- The ring backs the magnets of a motor's outer rotor: it carries their flux from pole to pole and holds them against centrifugal force.
- Datum: motor axis, and the shoulder of the aluminium rotor cap as z = 0.
- Rotor cap: a spigot of 86.68 mm, from z = 0 to 6.5 mm, of which the last 3 mm are fingers between the magnets. The ring must sit on it without play.
- Magnets: 28 arcs, 3 g each, outer radius 43.25 mm, from z = 3.5 to 23.5 mm. They are bonded in, with 0.05 mm for the adhesive.
- End ring: closes the open end at z = 25 mm.
- Flux: 0.06 mWb each way round from every magnet.
- Speed: 8,000 rpm. Open to rain.
- Outside diameter: 90 mm at most. Every gram counts in flight.
- Yearly need: 1,000.

The flux asks for magnetic steel, and its path sets the wall. At 1.5 mm, 0.06 mWb makes 1.6 T if it spreads over the full 25 mm, and 2.0 T if it keeps to the magnets' 20 mm. That is near saturation. Another 0.5 mm would relieve it but add 28 g to a ring of about 80 g and make it 90.6 mm across, over the limit, so I stay at 1.5 mm.

Strength is no problem. The magnets and the ring's own mass give about 24 MPa at 8,000 rpm. The bore is 86.6 mm, and 8 µm of zinc makes the press on the spigot about 0.1 mm. Even if the ring took all of that stretch it would see some 230 MPa, under the 355 MPa yield of S355.

It is turned and bored from tube in one holding, so the wall is even and the rotor needs little balancing. Zinc goes on all over, with paint outside.

The model, in build123d:

```python
"""Flux ring."""

from build123d import *

EDGE = 0.3
SKIRT_END_AT = 22.5
STACK_AT = 26
MAGNET_L = 20
BELL_D = 89.6
RING_BORE = 86.6
BELL_GAP = 1  # between the end ring and the motor's fixed base
END_RING_T = 1
FINGER_H = 3
SPIGOT_H = 6.5
CAP_AT = STACK_AT + MAGNET_L - FINGER_H
END_RING_AT = SKIRT_END_AT + BELL_GAP
RING_AT = END_RING_AT + END_RING_T
RING_L = CAP_AT + SPIGOT_H - RING_AT


def sleeve(outside, bore, length):
    with BuildPart() as tube:
        with BuildSketch():
            Circle(outside / 2)
            Circle(bore / 2, mode=Mode.SUBTRACT)
        extrude(amount=length)
    return tube.part


with BuildPart() as ring:
    add(sleeve(BELL_D, RING_BORE, RING_L))
    chamfer(ring.edges().filter_by(GeomType.CIRCLE), EDGE)

result = ring.part
```
